A drone's winch line comes in level from behind, turns over a small sheave and drops down the aircraft's centre. The sheave hangs on a load cell that weighs the line. Wanted: the carrier between sheave and cell.

Datum: y = 0 on the falling line, positive toward the winch; z = 0 on the cell's top.
- Sheave: 18 mm outside, 6 mm wide, its axle at y = 7.5, z = 9.5 mm.
- Axle: shoulder screw, 4 mm shoulder 10 mm long, M3 thread and nut.
- Cell: a 12 mm wide bar from y = 18 mm, with M3 threads at y = 21.5 and 28.5. From y = 34.5 it flexes and must stay free.
- Line: 1 mm, up to 47 N. When slack it must not leave the groove.
- The winch slides in under a plate at z = 19 mm.
- One per aircraft, 24 a year.

Two cheeks on a small base hold the sheave out in front of the cell. The base is 3 mm thick and ends at y = 32.5 mm, 2 mm before the cell begins to flex, so it does not disturb the reading.

The cheeks are 3 mm thick and 7 mm apart, which gives the sheave 0.5 mm each side. Where they leave the base they are nearly 13 mm deep, and the line's downward 47 N on a 10 mm lever causes only about 3 MPa. Sintered PA12 is ample, and it builds the closed shape in one piece.

One cheek is bored 4 mm and the other 3 mm. The axle's shoulder passes the first and stops against the second, so tightening the nut cannot pinch the sheave. Both bores are finished in a jig.

A 3 mm bar joins the cheeks 0.4 mm outside the sheave's rim, over the stretch where the line wraps. A 1 mm line cannot slip through. The top stays at 17 mm, under the plate.

The model, in build123d:

```python
"""Sheave fork. Carries the sheave on the load cell's free end; y from the centre axis, z = 0 on the cell."""

import math
from build123d import *

M3_CLEAR = 3.4
LOAD_CELL, CELL_Y, CELL_Z, CELL_HOLES = (12, 47, 6), 18, 322, (3.5, 10.5, 36.5, 43.5)  # its end from the centre axis, and the holes from that end
SHEAVE_D, SHEAVE_PITCH, SHEAVE_W, SHEAVE_PIN, SHEAVE_Z, FORK_T = 18, 15, 6, 4, 337.5, 3
KEEPER_D, KEEPER_GAP, KEEPER_ANGLE = 3, 0.4, 150  # keeps a slack line in the groove
FORK_AXLE, FORK_GAP = (SHEAVE_PITCH / 2, SHEAVE_Z - CELL_Z - LOAD_CELL[2]), SHEAVE_W / 2 + 0.5
X = (1, 0, 0)
Z = (0, 0, 1)


def polar(radius, angle, side=0):
    """The point at a radius and angle, and to one side of that ray."""
    c, s = math.cos(math.radians(angle)), math.sin(math.radians(angle))
    return radius * c - side * s, radius * s + side * c


def boss(at, way, d, length, mode=Mode.ADD):
    """A round feature that starts at a point."""
    with Locations(Plane(at, z_dir=way)):
        Cylinder(d / 2, length, align=(Align.CENTER, Align.CENTER, Align.MIN), mode=mode)


def bore(at, way, d, depth):
    boss(at, way, d, depth, Mode.SUBTRACT)


def pad(xs, ys, zs, mode=Mode.ADD):
    """A square feature between two x, two y and two z."""
    with Locations((sum(xs) / 2, sum(ys) / 2, sum(zs) / 2)):
        Box(abs(xs[1] - xs[0]), abs(ys[1] - ys[0]), abs(zs[1] - zs[0]), mode=mode)


def about(half, middle=0):
    return middle - half, middle + half


def outline(points, radius=0):
    """A polygon with round corners."""
    turn = sum(a[0] * b[1] - b[0] * a[1] for a, b in zip(points, [*points[1:], points[0]]))
    with BuildSketch(mode=Mode.PRIVATE) as sketch:
        Polygon(*(points if turn > 0 else points[::-1]), align=None)
        if radius:
            fillet(sketch.vertices(), radius)
    return sketch.sketch


def prism(plane, points, length, radius=0, mode=Mode.ADD):
    """A polygon on a plane, extruded along the plane's normal."""
    extrude(plane * outline(points, radius), amount=length, dir=plane.z_dir, mode=mode)


axle, gap, end = FORK_AXLE, FORK_GAP, CELL_Y + CELL_HOLES[1] + 4
y, z = (a + b for a, b in zip(axle, polar((SHEAVE_D + KEEPER_D) / 2 + KEEPER_GAP, KEEPER_ANGLE)))
with BuildPart() as fork:
    pad(about(gap + FORK_T), (CELL_Y - 0.5, end), (0, FORK_T))
    for x in (gap, -gap - FORK_T):
        prism(Plane.YZ.offset(x), [(axle[0] - 5, 0), (end, 0), (end, FORK_T + 1), (axle[0] + 3, z + 2), (y - 2, z + 2), (y - 2, z - 2)], FORK_T, 1.5)
    boss((-gap, y, z), X, KEEPER_D, 2 * gap)
    bore((0, *axle), X, SHEAVE_PIN, SHEAVE_D)
    bore((-SHEAVE_D, *axle), X, 3, SHEAVE_D)
    for y in CELL_HOLES[:2]:
        bore((0, CELL_Y + y, 0), Z, M3_CLEAR, FORK_T)

result = fork.part
```
